Six of these join the wheels of an off-road carrier to its axles; 60 a year. Wheels are changed in the field, hubs seldom.

Datum: the wheel's seating face, outward positive, in mm.
- Wheel: four M10 x 1.25 studs on a 110 circle, with knurled necks of 12.04 and heads 16 across behind; centre bore 80.3. A centre cap reaches in to +24.
- Axle: 1:10 taper from diameter 40 at -79, narrowing outward; M24 x 1.5 thread ending at -11.
- Key: 10 x 8 x 40, centred at -56, its floor 14 from the axis.
- Nut: flange 48 across, 36 across flats, 18 high, tightened to 250 N m.
- The bearing's ring ends at -82 and must not be touched.
- Loads: 2.9 kN upward, with either 734 N m of drive torque or 2.3 kN sideways at 317.5 radius.
- Mud, water and stones.

The hub must centre the wheel, pass on 734 N m and come off a worn axle. A 1:10 taper does this without play. I estimate that the nut's pull lets the taper alone hold about 870 N m, to be tested, with the key behind it.

I turn it from C45 bar. The taper is 48 mm long and ends at -31, where the nut sits inside a 60 mm hollow with room for a socket. So nut and thread stay within the wheel. The wall round the hollow is thinnest at 5.5 mm; skidding stresses it to about 46 MPa.

The pilot is 80 mm across and ends at +21, 3 mm short of the cap. The flange is 9 mm thick and 134 across, milled between the studs to four ears, which saves weight where no stud needs metal. The stud holes are reamed to 12 mm for a press fit. The back stops 3 mm from the bearing. Zinc plating protects it.

The model, in build123d:

```python
"""Hub. Wheel face 4 on 110 with an 80 pilot, cut to four ears; the nut lies deep in its hollow."""

import math
from collections import namedtuple
from build123d import *

HUB_FACE_X = 665
STUD_CIRCLE = 110
PILOT_D = 80
AXLE_D = 40
STEP_X = 400
HUB_BACK, TAPER_L, TAPER, HUB_FLANGE_D, HUB_FLANGE_T, PILOT_L = -79, 48, 10, 134, 9, 21
HUB_FLOOR = HUB_BACK + TAPER_L
HUB_SECTION = ((AXLE_D / 2 + 0.5, HUB_BACK), (31, HUB_BACK), (32, HUB_BACK + 1), (32, HUB_FLOOR - 11), (35.5, HUB_FLOOR - 6), (35.5, -HUB_FLANGE_T - 4),
               (39.5, -HUB_FLANGE_T), (HUB_FLANGE_D / 2 - 1, -HUB_FLANGE_T), (HUB_FLANGE_D / 2, 1 - HUB_FLANGE_T), (HUB_FLANGE_D / 2, -1), (HUB_FLANGE_D / 2 - 1, 0),
               (PILOT_D / 2, 0), (PILOT_D / 2, PILOT_L - 1), (PILOT_D / 2 - 1, PILOT_L), (35.5, PILOT_L), (35, PILOT_L - 0.5), (35, 2), (30, 0), (30, HUB_FLOOR),
               (AXLE_D / 2 - TAPER_L / TAPER / 2, HUB_FLOOR), (AXLE_D / 2 - 0.5 / TAPER / 2, HUB_BACK + 0.5))
STUD_HOLE = 12
SCALLOP_D = 76
SCALLOP_AT = 80
TAPER_Z = HUB_FACE_X + HUB_BACK - STEP_X
SHOULDER_Z = TAPER_Z + TAPER_L - 2
KEY_W = 10
KEY_H = 8
KEY_ROOM = 0.5
KEYWAY_R = 0.5
Key = namedtuple("Key", "length floor middle")
HUB_KEY = Key(40, 14, (TAPER_Z + SHOULDER_Z) / 2)


def polar(radius, degrees):
    return radius * math.cos(math.radians(degrees)), radius * math.sin(math.radians(degrees))


def section(points, plane=Plane.XZ):
    """A closed outline through the points; on the XZ plane these are (radius, height)."""
    with BuildSketch(plane) as outline:
        with BuildLine():
            Polyline(*points, close=True)
        make_face()
    return outline.sketch


def holes(d, places, plane=Plane.XY, reach=60):
    with BuildSketch(plane) as circles:
        with Locations(*places):
            Circle(d / 2)
    extrude(circles.sketch, reach, both=True, mode=Mode.SUBTRACT)


def keyway(key, start, end, side=1):
    """The key's groove in a bore along z."""
    roof = key.floor + KEY_H + KEY_ROOM
    with BuildSketch(Plane.XY.offset(start)) as outline:
        with Locations((side * roof / 2, 0)):
            RectangleRounded(roof, KEY_W, KEYWAY_R)
    extrude(outline.sketch, end - start, mode=Mode.SUBTRACT)


SCALLOPS = [polar(SCALLOP_AT, 45 + 90 * k) for k in range(4)]

with BuildPart() as hub:
    revolve(section(HUB_SECTION), Axis.Z)
    keyway(HUB_KEY, HUB_BACK, HUB_FLOOR)
    holes(SCALLOP_D, SCALLOPS, reach=HUB_FLANGE_T + 1)
    holes(STUD_HOLE, [polar(STUD_CIRCLE / 2, 90 * k) for k in range(4)], reach=HUB_FLANGE_T)

result = hub.part
```
